A free-falling ocean sampling frame needs a floor for the square tray in its foot. From the tray's centre, four 10 mm posts stand at x and y = ±137.9 mm, and 4 mm steel walls on the same centre planes rest on the floor. A 102 mm housing passes up through the middle; its 192 mm head, under 5 kg with the housing, hangs below on four M6 screws at 61 mm radius on the x and y axes. Lead plates, 240 × 60 mm and 9.7 kg in all, lie centred on y = −104 mm with M6 bolts at x = ±108 mm, and a steel guide ring of 122 mm inner radius is welded underneath, as are two sensor hangers at the front edge. Lifting doubles these weights. Seawater must run out on deck; two floors are needed a year.

The floor joins steel walls and lives in seawater, so I laser-cut it from 4 mm 316 plate and weld it in. One flat cut gives every hole its place without a jig.

The square is 279.8 mm wide, flush with the walls' outer faces. Its corners have notches sized for 11 mm squares, which clear the 10 mm posts. The central opening is 104 mm, 1 mm clear all round the housing. The four 6.6 mm screw holes around it keep 5.7 mm of metal to its edge.

The two bolt holes for the lead lie 150 mm from the centre, outside the guide ring, so a spanner reaches their nuts. The doubled lead weight is 190 N, and it lies beside the front wall, which stiffens the plate there.

Four 12 mm drains sit at x = ±96.5 and y = ±41.4 mm. They open between the 192 mm head's rim and the guide ring, and the lead doesn't cover them.

The part in CadQuery (millimetres):

```python
"""Tray floor."""

import math
import cadquery as cq

CLEAR = {1.6: 1.8, 3: 3.4, 4: 4.5, 5: 5.5, 6: 6.6}


def sin(degrees):
    return math.sin(math.radians(degrees))


def cos(degrees):
    return math.cos(math.radians(degrees))


def polar(radius, degrees):
    return radius * cos(degrees), radius * sin(degrees)


THIN_ROD = 10
PLATE = 4
SIDES = (-90, 0, 90, 180)
TRAY_R = 195
TRAY = TRAY_R * cos(45)
TRAY_OPENING = 104
HEAD_SCREW_R = 61
WEIGHT_Y = -104
WEIGHT_HOLES = (-108, 108)
HEAD_SCREWS = [polar(HEAD_SCREW_R, az) for az in SIDES]

# notches for the posts
notches = (
    cq.Workplane("XY")
    .rarray(2 * TRAY, 2 * TRAY, 2, 2)
    .rect(THIN_ROD + 1, THIN_ROD + 1)
    .extrude(PLATE)
)

floor = (
    cq.Workplane("XY")
    .rect(2 * TRAY + PLATE, 2 * TRAY + PLATE)
    .circle(TRAY_OPENING / 2)
    .pushPoints(HEAD_SCREWS + [(x, WEIGHT_Y) for x in WEIGHT_HOLES])
    .circle(CLEAR[6] / 2)
    .rarray(1.4 * TRAY, 0.6 * TRAY, 2, 2)
    .circle(6)  # drains
    .extrude(PLATE)
    .cut(notches)
)

result = floor
```
